Cooling water enters a sputter source through its flange, and this is the stub on the air side that the hose coupling grips.

Take the flange's inner face as z 0, with z outward; the flange is 12 thick. The stub sits in a 6.1 hole and must start at z 6, where an inner line of 4 bore ends. The coupling grips the last 8 mm of a 6 mm tube, is 15 across, and must point along the flange so that the hose hangs down. The return line's stub is 14 to one side, parallel, with an equal coupling at z 54. Wing nuts on the flange reach z 25, and the coupling must pass above them.

Water: 3.4 bar, 1.5 L/min, deionised. People will tug at the hose. The joint to the flange has to be vacuum-tight. We need 60 a year.

Two couplings 15 across can't lie side by side at 14 centres, so they must stand at different heights. The return has z 54; I put this one at z 34. That leaves 5 in height between the two couplings, and the underside of this one is at 26.5, just above the wing nuts.

From the flange the tube rises to z 34, turns 90° at a middle radius of 12 and runs along the flange to 38 from its hole. After the bend 26 straight millimetres remain: 8 for the coupling's grip and 18 to get a spanner behind it.

It is 316L, 6 mm outside and 4 inside. The bore matches the inner line, so there is no step, and the 1 mm wall stands up to the coupling's ferrule. It doesn't stand up to every tug. Its section modulus is 17 mm³ and brazing leaves 316L soft, with a yield of about 170 MPa, so the tube bends for good at 2.9 N m. A pull straight down the hose, 22 above the flange's outer face, needs 130 N for that; but the hose leaves the coupling 99 from the hole, and there a pull away from the flange needs only 29 N. Before the source is used, the hose must be held by a P-clip, screwed with an M4 to the chamber panel below the flange, with slack between clip and coupling, so that the clip takes the tug. The panel has neither clip nor thread yet, so I ask its designer for both: the thread is a blind M4 beside the hose, 30 below the flange's edge, 7 deep and drilled no deeper than 9, for the panel is 12 thick with vacuum behind it. Brazing the tube into the flange makes the joint tight without a seal. One bend on a tube bender makes the whole part.

CAD program (FreeCAD, mm):

```python
"""Water inlet tube."""

import FreeCAD as App
import Part
from FreeCAD import Vector

SOURCE_T = 12
TUBE_D = 6
TUBE_BORE = 4
TUBE_BEND = 12
TAILS = {"Water inlet tube": (-7, 34, 38), "Water outlet tube": (7, 54, 56), "Gas tube": (21, 28, 36)}  # x, stand-off, drop


def rod(d, radius, start, corner, end):
    """A round rod along two straight runs with a square bend between them."""
    along = (corner - start).normalize()
    away = (end - corner).normalize()
    bend_start = corner - along * radius
    bend_end = corner + away * radius
    centre = bend_start + away * radius

    first = Part.makeCylinder(d / 2, (bend_start - start).Length, start, along)
    section = Part.Face(Part.Wire(Part.makeCircle(d / 2, bend_start, along)))
    bend = section.revolve(centre, along.cross(away), 90)
    last = Part.makeCylinder(d / 2, (end - bend_end).Length, bend_end, away)
    return first.multiFuse([bend, last]).removeSplitter()


def piped(d, inside, radius, *points):
    """A tube along two straight runs with a square bend between them."""
    return rod(d, radius, *points).cut(rod(inside, radius, *points))


def tail_tube_run(name):
    _, out, drop = TAILS[name]
    return Vector(0, 0, SOURCE_T / 2), Vector(0, 0, out), Vector(0, -drop, out)


name = "Water inlet tube"

tube = piped(TUBE_D, TUBE_BORE, TUBE_BEND, *tail_tube_run(name))

result = tube.removeSplitter()
Part.show(result)
```
